- Number needed: 200,000 a year.
- Turns a nut's thrust into a grip on a cable, Ø9 to 10.5 over the jacket, through a rubber sleeve. It also presses that sleeve's flange against the plug.
- Datum: underside of the flange, which is Ø13.7.
- Rubber sleeve: Ø12 at the datum, Ø11.56 at its end, 20.8 below. Its last 3.5 mm are the part to be squeezed.
- Nut, run home: bore Ø13.8 near the datum, Ø13.35 at 19.9 below, then a 40° cone to Ø10.85 at 21.4. The part enters past thread crests of Ø13.86.
- The cable must be held against 50 N by this grip alone.
- The cable is threaded through by hand before tightening.
- Up to 110 °C.

The grip needs stiff fingers that can still bend inward, so the cage is injection moulded in PA6-GF30 V0 with a wall of only 0.8 mm.

- Outside it is Ø13.6 and 22 mm long, tapered by 0.6° to follow the nut's bore.
- Twelve slots, open at the lower end, make fingers 10.5 mm long. The slots are 0.6 mm wide at the root and 0.8 mm at the tip. They add up to nearly 10 mm of closing room round the ring, while closing by Ø1.7 uses about 5.3 mm.
- The nut's cone bears on the heel's upper edge, 9.5 mm from the finger's root. As a flat strip, a finger moved in there by 0.85 mm strains 1.5 × 0.8 × 0.85 / 9.5² = 1.1%. Its curved section adds to that, so hot and cold bending need a test.
- The heels are bevelled at 40° to match the nut's cone.
- Claws of Ø10.6 let the largest jacket through, then dent it when closed. They also hold the rubber in.
- The upper half is an unbroken tube and pushes evenly on the flange.

The part in build123d (millimetres):

```python
"""Gland cage. Top at z = 0. The fingers are drawn free; the nut's cone bears on their bevelled heels, just below the rubber sleeve's end."""

from math import radians, tan
from build123d import *

DRAFT = 0.6
SLOPE = tan(radians(DRAFT))
EDGE_R = 0.3
CONE_ANGLE = 40
CAGE_D, CAGE_L, CAGE_WALL, FINGERS, FINGER_L, SLOT_W = 13.6, 22, 0.8, 12, 10.5, 0.6
CLAW_D, CLAW_L, CLAW_RAMP, CLAW_LEAD, HEEL_L = 10.6, 1.2, 0.3, 0.2, 1
LINER_R, LINER_L = CAGE_D / 2 - CAGE_WALL, CAGE_L - CLAW_L
CUFF_R = LINER_R - LINER_L * SLOPE
CAGE_BORE = [(LINER_R, 0), (CUFF_R, -LINER_L), (CLAW_D / 2, -LINER_L - CLAW_RAMP), (CLAW_D / 2, CLAW_LEAD - CAGE_L)]

heel_r = CAGE_D / 2 - (CAGE_L - HEEL_L) * SLOPE
with BuildPart() as cage:
    with BuildSketch(Plane.XZ) as wall:
        Polygon((CAGE_D / 2, 0), *CAGE_BORE, (CLAW_D / 2 + CLAW_LEAD, -CAGE_L),
                (heel_r - HEEL_L * tan(radians(CONE_ANGLE)), -CAGE_L), (heel_r, HEEL_L - CAGE_L), align=None)
        fillet(wall.vertices().sort_by_distance((LINER_R, 0))[0], EDGE_R)
    revolve(axis=Axis.Z)
    with BuildSketch(Plane.YZ) as outline:
        with Locations((0, -CAGE_L)):
            Trapezoid(SLOT_W + 2 * FINGER_L * SLOPE, FINGER_L, 90 - DRAFT, align=(Align.CENTER, Align.MIN))
        fillet(outline.vertices().group_by(Axis.Y)[-1], EDGE_R)
    slot = extrude(amount=CAGE_D, mode=Mode.PRIVATE)
    with PolarLocations(0, FINGERS):
        add(slot, mode=Mode.SUBTRACT)

result = cage.part
```
